- Joins a 30 × 30 mm steel tube post to the deck of a sweeping machine. There are four posts, so 600 a year.
- The deck is 5 mm steel and can be threaded. Its edge is 45 mm outboard of the post's centre.
- The frame on the posts must come off again for major repairs, working from above.
- Load at the foot: 66 N m from somebody leaning sideways on the frame.
- Occasional water on the deck.

To come off from above, the post needs a flange with screws beside it. This is a 92 × 50 mm plate, laser-cut from 6 mm S235 and welded under the tube.

Four 6 mm holes for M5 screws sit at ±32 and ±15 mm. The 32 mm puts the screw heads 12 mm clear of the tube, enough for weld and socket. The long side runs along the deck's edge, so the plate reaches only 25 of the 45 mm available outboard.

When the frame is pushed sideways, the plate tips about its long edge and two screws 40 mm away hold it, with about 800 N each. At the tube's face that bends the plate to 800 × 17 / (50 × 6² / 6) = 45 MPa.

The part in FreeCAD (millimetres):

```python
"""Post foot."""

import FreeCAD as App
import Part
from FreeCAD import Vector


def grid(xs, ys): return [(x, y) for x in xs for y in ys]


FOOT_BOLTS = grid((-32, 32), (-15, 15))

foot = Part.makeBox(92, 50, 6, Vector(-46, -25, 0))
foot = foot.makeFillet(6, [e for e in foot.Edges if e.BoundBox.ZLength > 5])
foot = foot.cut([Part.makeCylinder(3, 8, Vector(x, y, -1)) for x, y in FOOT_BOLTS])

result = foot
Part.show(result)
```
